Cardboard dust settles on the bare guide rails of a gantry robot, and this part pushes it off ahead of the guide blocks at up to 1.5 m/s without marking the hardened rail. Measured from the side beam's top, the rail is 28 mm wide and its top is at 38 mm, the rail's seat has a shoulder beside it 15 mm high, and the carriage's nose plate offers two M5 threads 49 mm apart, centred on the rail at 48 mm. In front of the nose plate there is 32 mm before a fixed stop when the end absorber is fully pressed in; 360 are needed a year.

The part may touch a ground rail, so it is acetal, which is much softer than the rail. It is a flat shape, cut by laser from 12.7 mm sheet and drilled, with no mould to pay for.

The slot is 28.8 mm wide and ends 0.4 mm above the rail, so loose dirt is pushed away while normal running leaves the rail untouched. It does not follow the rail's waist, which is left to the block's own wipers.

The legs end 17 mm above the beam, 2 mm clear of the seat's shoulder. The outline is 64 x 50 mm, which leaves 7.5 mm from each screw's centre to the side edge. At 12.7 mm thick, it stays nearly 20 mm short of the fixed stop.

The model, in build123d:

```python
"""Rail scraper. x = 0 is the rail's middle; y points up from the legs' ends, 17 above the side beam's top; z = 0 lies against the nose plate."""

from build123d import *

THICK = 12.7
CLEAR = {3: 3.4, 4: 4.5, 5: 5.5, 6: 6.6, 8: 9, 10: 11, 12: 13.5, 16: 17.5}
BEAM_TOP = 1890
RAIL = {
    30: dict(width=28, height=26, waist=20.5, pitch=80, screw=8, hole=9, head=14, sink=12, top=45, gap=6, block=60, length=97.4, steel=70, holes=40, deep=12),
    25: dict(width=23, height=22, waist=16.6, pitch=60, screw=6, hole=7, head=11, sink=9, top=40, gap=5.5, block=48, length=84, steel=58, holes=35, deep=9),
}
PAD = 12
SKIRT_Z = BEAM_TOP + 17
SCRAPER, SCRAPER_SCREWS, SCRAPER_SCREW_Z = (64, 50), 49, 31
Z = Vector(0, 0, 1)
DOWN = (Align.CENTER, Align.CENTER, Align.MAX)
CUT = Mode.SUBTRACT


def pair(across, at=(0, 0)):
    return [(at[0] - across / 2, at[1]), (at[0] + across / 2, at[1])]


def on(z, points):
    return [Vector(u, v, z) for u, v in points]


def stand(at, out, along=None):
    """The place of a piece whose z points along out, and whose x along along."""
    return Plane(origin=at, z_dir=out, x_dir=along).location


def holes(points, out, diameter, depth):
    with Locations(*[stand(p, out) for p in points]):
        Cylinder(diameter / 2, depth, align=DOWN, mode=CUT)


def outline(*corners):
    """A sketch through the corners, anticlockwise; a third number rounds that corner."""
    with BuildSketch() as sketch:
        Polygon(*[c[:2] for c in corners], align=None)
        for u, v, *radius in corners:
            if radius:
                fillet(sketch.vertices().sort_by_distance((u, v, 0))[0], radius[0])
    return sketch.sketch


half, height = SCRAPER[0] / 2, SCRAPER[1]
slot, depth = RAIL[30]["width"] / 2 + 0.4, BEAM_TOP + PAD + RAIL[30]["height"] + 0.4 - SKIRT_Z
with BuildPart() as scraper:
    extrude(outline((-half, 0, 3), (-slot, 0), (-slot, depth), (slot, depth), (slot, 0), (half, 0, 3), (half, height, 8), (-half, height, 8)), amount=THICK)
    holes(on(THICK, pair(SCRAPER_SCREWS, (0, SCRAPER_SCREW_Z))), Z, CLEAR[5], THICK)

result = scraper.part
```
